This ring holds the glass over a wall clock's dial and swings open for winding.

Datum: the clock's axis, with z forward from the wooden surround's face.
- It closes on a flat band between radius 150.2, where the dial's recess ends, and 163.5.
- Glass: 300 mm diameter, 2 mm thick, bedded in plaster from behind, followed by a thin ring of 150 mm outer radius.
- The hands' arbor ends at z 10.
- Hinge at three o'clock: pin axis at x 158, z 2.4. A leaf 51 mm long, reaching in from the pin to x 151, is soldered to the ring with its front face at z 4.8. The knuckles have 2.4 mm radius.
- Catch at nine o'clock: a strip 10 mm wide is soldered inside the ring up to z 7. Its slot in the surround puts the strip's outer face at radius 151.
- The ring carries 0.4 kg of glass and fittings when open.
- Visible and handled weekly; 300 a year.

At 310 mm across, a ring cut from plate would waste most of the sheet. I sand cast it in brass CC754S, turn it all over and polish it. Brass also takes the soft solder for hinge and catch.

The height builds up from the hands. The arbor ends at 10 mm, so the glass starts at 11.5 and its front lies at 13.5 mm. A 2.5 mm lip in front of it makes 16 mm. The lip reaches in to radius 147.5 and covers the glass edge by 2.5 mm. The bore is 151 mm in radius, which leaves 1 mm round the glass for plaster and meets the catch strip.

The wall is 2.5 mm thick, with a rounded bead at the front. It thickens to a 4 mm foot, out to radius 155, which stands on the flat band. At three o'clock a notch 51.6 mm long and 4.8 mm high clears the hinge, and its roof is the soldering face for the leaf.

The model, in FreeCAD:

```python
"""Bezel."""

import math

import FreeCAD as App
import Part
from FreeCAD import Vector

BEZEL_R, BEZEL_BORE, BEZEL_LIP, BEZEL_H, GLASS_SEAT = 155, 151, 147.5, 16, 13.5
HINGE_L = 51
KNUCKLE_R = 2.4
NOTCH_HALF = HINGE_L / 2 + 0.3


def line(x1, z1, x2, z2):
    return Part.makeLine(Vector(x1, 0, z1), Vector(x2, 0, z2))


def arc(x, z, r, start, end):
    """Arc about (x, z) in the XZ plane, angles in degrees from +X."""
    points = []
    for angle in (start, (start + end) / 2, end):
        a = math.radians(angle)
        points.append(Vector(x + r * math.cos(a), 0, z + r * math.sin(a)))
    return Part.Arc(*points).toShape()


def bezel_ring():
    """From the lip over the bead and down to the foot."""
    top_x = BEZEL_LIP + 1.5
    wall_x = top_x + 4.5
    profile = Part.Wire([
        line(BEZEL_LIP, GLASS_SEAT, BEZEL_LIP, BEZEL_H - 1.5),
        arc(top_x, BEZEL_H - 1.5, 1.5, 180, 90),  # lip
        arc(top_x, BEZEL_H - 4.5, 4.5, 90, 0),  # bead
        line(wall_x, BEZEL_H - 4.5, wall_x, 6.5),  # wall
        line(wall_x, 6.5, BEZEL_R - 1, 6.5),  # step
        arc(BEZEL_R - 1, 5.5, 1, 90, 0),  # foot
        line(BEZEL_R, 5.5, BEZEL_R, 0),
        line(BEZEL_R, 0, BEZEL_BORE, 0),
        line(BEZEL_BORE, 0, BEZEL_BORE, GLASS_SEAT),
        line(BEZEL_BORE, GLASS_SEAT, BEZEL_LIP, GLASS_SEAT),
    ])
    return Part.Face(profile).revolve(Vector(0, 0, 0), Vector(0, 0, 1), 360)


notch = Part.makeBox(
    20, 2 * NOTCH_HALF, 2 * KNUCKLE_R, Vector(BEZEL_BORE - 10, -NOTCH_HALF, 0)
)

result = bezel_ring().cut(notch)
Part.show(result)
```
